A 5.3 kg battery is lowered blind into a robot's base from above, and this holder must guide it down and keep it from shifting. The battery is 112 mm long in x, 144 mm wide and 155 mm tall, stands on 3 mm feet, and has on each side a rib 8 mm wide and 4 mm proud at x = −20 from its middle, which starts 18 mm above its base. Its lower edges are chamfered 3 mm. On its way down it passes an opening in a steel deck, whose underside is 144 mm above the holder's plate and which leaves it 2 mm on each side. The holder screws onto a flat steel plate with M4 threads at (±35, ±45), between two towers whose feet leave 156 mm across. If the robot falls on its side the whole 52 N bears on one wall. The space is dry; 1,000 are needed a year.

Guiding needs two side walls and a floor, which is a channel with two bends. It is laser-cut from 2 mm S235, bent and zinc plated. Inside it measures 146 mm, so the battery has 1 mm each side, and outside 150 mm, which passes between the towers. The deck lets the battery stray 2 mm; its chamfer and the play take up 4 mm, so it finds its way between the walls.

The walls are 80 mm high and 100 mm long, about half the battery's height. If one wall alone took the 52 N at the battery's mid-height, its foot would see 4 N m on 100 × 2 mm, or about 61 MPa. S235 yields at 235 MPa. But 52 N is the weight at rest, and a landing can hit several times as hard. Then the deck's edge catches the battery. Leaning on the wall's foot, 1 mm away, and on the deck, 2 mm away, it pushes the wall's top out by only 75 / 139 = 0.54 mm, which gives 1.5 × 210,000 × 2 × 0.54 / 78.5² = 55 MPa at the foot.

A slot 10 mm wide in each wall takes the ribs and holds the battery fore and aft. The slots flare at the top, so the ribs find them without sight. They lie off the middle, so a battery turned round will not go down. The four screws have low heads that stay within the 3 mm under the battery.

The part in FreeCAD (millimetres):

```python
"""Battery cradle. Its walls guide the battery sideways, and their slots take its ribs.

It is drawn where it stands in the robot: z = 0 is the ground, and the top of the steel plate lies at z = 42.
"""

import FreeCAD as App
import Part
from FreeCAD import Vector

CLEAR = {3: 3.4, 4: 4.5, 5: 5.5, 6: 6.6}  # clearance holes, ISO 273 medium


def corners(x, y):
    return [(x, y), (x, -y), (-x, y), (-x, -y)]


SKIRT_Z = 35
SKIRT_T = 3
CHASSIS_Z = SKIRT_Z + SKIRT_T
CHASSIS_T = 4
FLOOR_Z = CHASSIS_Z + CHASSIS_T
LIGHT_T = 2
BATTERY = (112, 144, 155)
BATTERY_Z = FLOOR_Z + LIGHT_T
KEY_X = -20
KEY_W = 8
KEY_Z = 18
CRADLE_L, CRADLE_H, CRADLE_PLAY, CRADLE_SCREW = 100, 80, 1, (35, 45)
CRADLE_SCREWS = corners(*CRADLE_SCREW)

CRADLE_Y = BATTERY[1] / 2 + CRADLE_PLAY + LIGHT_T

top, half, lead_in = FLOOR_Z + CRADLE_H, KEY_W / 2 + CRADLE_PLAY, 4


def block(y, z, radius):
    """A block as long as the cradle, from z to the top, with its two long lower edges rounded."""
    box = Part.makeBox(CRADLE_L, 2 * y, top - z, Vector(-CRADLE_L / 2, -y, z))
    edges = [e for e in box.Edges if abs(e.CenterOfMass.x) < 0.01 and abs(e.CenterOfMass.z - z) < 0.01]
    return box.makeFillet(radius, edges)


# The bent sheet
outer = block(CRADLE_Y, FLOOR_Z, 2 * LIGHT_T)
inner = block(CRADLE_Y - LIGHT_T, BATTERY_Z, LIGHT_T)
cradle = outer.cut(inner)

# The slots for the ribs, through both walls
slot_z = BATTERY_Z + KEY_Z - 4
slot = Part.makeBox(2 * half, 2 * CRADLE_Y, top - slot_z, Vector(KEY_X - half, -CRADLE_Y, slot_z))
slot = slot.makeFillet(2, [e for e in slot.Edges
                           if abs(e.CenterOfMass.y) < 0.01 and abs(e.CenterOfMass.z - slot_z) < 0.01])
cradle = cradle.cut(slot)

profile = [(-half - lead_in, 0), (-half, -2 * lead_in), (half, -2 * lead_in), (half + lead_in, 0)]
points = [Vector(KEY_X + x, -CRADLE_Y, top + z) for x, z in profile]
mouth = Part.Face(Part.makePolygon(points + points[:1])).extrude(Vector(0, 2 * CRADLE_Y, 0))
cradle = cradle.cut(mouth)

for x, y in CRADLE_SCREWS:
    cradle = cradle.cut(Part.makeCylinder(CLEAR[4] / 2, LIGHT_T, Vector(x, y, FLOOR_Z)))

result = cradle.removeSplitter()
Part.show(result)
```
